In our breaker's closing linkage a pair of links holds the drive roller back to a latched lever. Please design the link; both sides use the same one.

It joins two 8 mm pins, 98.5 mm apart, and turns on both. The pins measure 7.94 mm, so that they run in 8 mm holes. Measured from the mechanism's middle plane, its inner neighbours end at 11.8 mm and a cam turns from 17.7 mm outward; leave some of that for whatever keeps the link on its pins.

A fixed round hub, 14.5 mm in diameter, stands across the link's plane. It comes closest when the breaker is closed: its centre is then 30.6 mm from the lever's pin, measured along the line between the pins, and 9.2 mm to one side of it.

The pair pulls with about 1 kN when closed and an estimated 3.8 kN at the peak of a fault. Life is 12,000 cycles, greased, indoors. We build 3,000 breakers a year, so 6,000 links.

A straight link can't pass the hub. At 15 mm wide it would need 7.5 + 7.25 = 14.8 mm from the pins' line to the hub's centre, and there are 9.2. So the link bows away from the hub on a radius of 150 mm, which lifts its middle 8.3 mm off the line and clears the hub by about 1.5 mm.

The bow costs strength, because the pull now bends the link as well. At 1.9 kN per link, the 15 × 3 mm section carries 1,900/45 = 42 MPa in tension and 1,900 × 8.3/112.5 = 140 MPa in bending. Together that is about 180 MPa, half the yield of S355. Beside an eye it is 1,900/21 = 90 MPa.

At 3 mm thick it also leaves room for clips before the cam.

The outline is blanked, which suits 6,000 a year. Both 8 mm eyes are then reamed in one jig, since their distance sets where the roller stands.

The part in OpenSCAD (millimetres):

```openscad
// Curved link. It bows round the fixed hub, which stands on its +y side.

$fn = 96;

PIN_D = 8;
CURVED_LINK = 98.5;
CURVED_BOW = 150;
STEEL_LINK_T = 3;
LINK_W = 15;
eps = 0.01;

bow = [CURVED_LINK / 2, sqrt(pow(CURVED_BOW, 2) - pow(CURVED_LINK / 2, 2))];

function polar(radius, angle) = radius * [cos(angle), sin(angle)];

// Points along an arc, without its last one, where the next arc begins.
function arc(centre, radius, from, sweep, steps = $fn / 2) =
    [for (i = [0 : steps - 1]) centre + polar(radius, from + sweep * i / steps)];

module arc_slot(centre, start, sweep, width) {
    spoke = start - centre;
    radius = norm(spoke);
    a = atan2(spoke[1], spoke[0]);
    b = a + sweep;
    polygon(concat(
        arc(centre, radius + width / 2, a, sweep),
        arc(centre + polar(radius, b), width / 2, b, 180),
        arc(centre, radius - width / 2, b, -sweep),
        arc(start, width / 2, a + 180, 180)
    ));
}

// A flat piece on z = 0.
difference() {
    linear_extrude(STEEL_LINK_T)
        arc_slot(bow, [0, 0], 2 * asin(CURVED_LINK / 2 / CURVED_BOW), LINK_W);
    for (x = [0, CURVED_LINK])
        translate([x, 0, -eps])
            cylinder(d = PIN_D, h = STEEL_LINK_T + 2 * eps);
}
```
